On the flat front of a coil winder, a thin mask must frame the display and keys, hide the edges of a 92 x 26 mm red pane and hold that pane in its flush rebate. Taking the pane's centre as zero, one digit 12.6 mm wide stands behind it at x -36.5 and a row of five, 66.6 mm wide in all, at x 8.5, each 19 mm high with a lit figure 9.7 mm wide in its middle; twelve keys, six by two on 14.5 x 15.5 mm about (0, -46.5), slide in openings of 11.5 x 9.7 mm and stand 1.5 mm above the panel. Round buttons begin 79 mm below zero, fingers touch the mask all day, and 2,000 a year are needed.

The mask lies flat and is only looked at and touched, so a black polyester film with adhesive on its back is enough. It is cut in one stroke on a steel-rule die, which is cheap at this volume.

The film is 0.5 mm thick, so the keys still stand 1 mm above it. At 108 x 102 mm it laps the pane by 8 mm at each side and sticks to the panel all round. It ends about 9 mm above the round buttons.

Two windows, 12 and 68 mm wide and 19.5 mm high, show the single digit and the row of five. The narrow one covers 0.3 mm of its digit's case at each side, but clears the lit figure by over 1 mm. The 5 mm bar between them separates the two readings and gives the adhesive another hold on the pane.

The key openings are 0.3 mm larger on every side than those in the panel. The keys are guided by the panel alone, and a film stuck on slightly askew doesn't rub them.

The model, in build123d:

```python
"""Overlay. The pane's centre, the brief's zero, lies at (0, 132), and the adhesive side at z = 0."""

from build123d import *

CAST_R = 0.8
OVERLAY_W, OVERLAY_L, OVERLAY_MID, OVERLAY_T, OVERLAY_PLAY = 108, 102, 112.5, 0.5, 0.3
DISPLAY_Y = 132
WINDOW_H = 19.5
GROUP_X, GROUP_W, COUNT_X, COUNT_W = -36.5, 12, 8.5, 68
KEY_MID, KEY_PITCH, KEY_GRID, KEY_HOLE = 85.5, (14.5, 15.5), (6, 2), (11.5, 9.7)


def grid(pitch, count=(2, 2), centre=(0, 0)):
    """Points in rows about a centre, from the lower left."""
    return [(centre[0] + (i - (count[0] - 1) / 2) * pitch[0], centre[1] + (j - (count[1] - 1) / 2) * pitch[1])
            for j in range(count[1]) for i in range(count[0])]


KEYS = grid(KEY_PITCH, KEY_GRID, (0, KEY_MID))

with BuildPart() as overlay:
    with BuildSketch():
        with Locations((0, OVERLAY_MID)):
            RectangleRounded(OVERLAY_W, OVERLAY_L, 1)
        for x, width in ((GROUP_X, GROUP_W), (COUNT_X, COUNT_W)):
            with Locations((x, DISPLAY_Y)):
                RectangleRounded(width, WINDOW_H, 0.5, mode=Mode.SUBTRACT)
        with Locations(*KEYS):
            RectangleRounded(*(size + 2 * OVERLAY_PLAY for size in KEY_HOLE), CAST_R, mode=Mode.SUBTRACT)
    extrude(amount=OVERLAY_T)

result = overlay.part
```
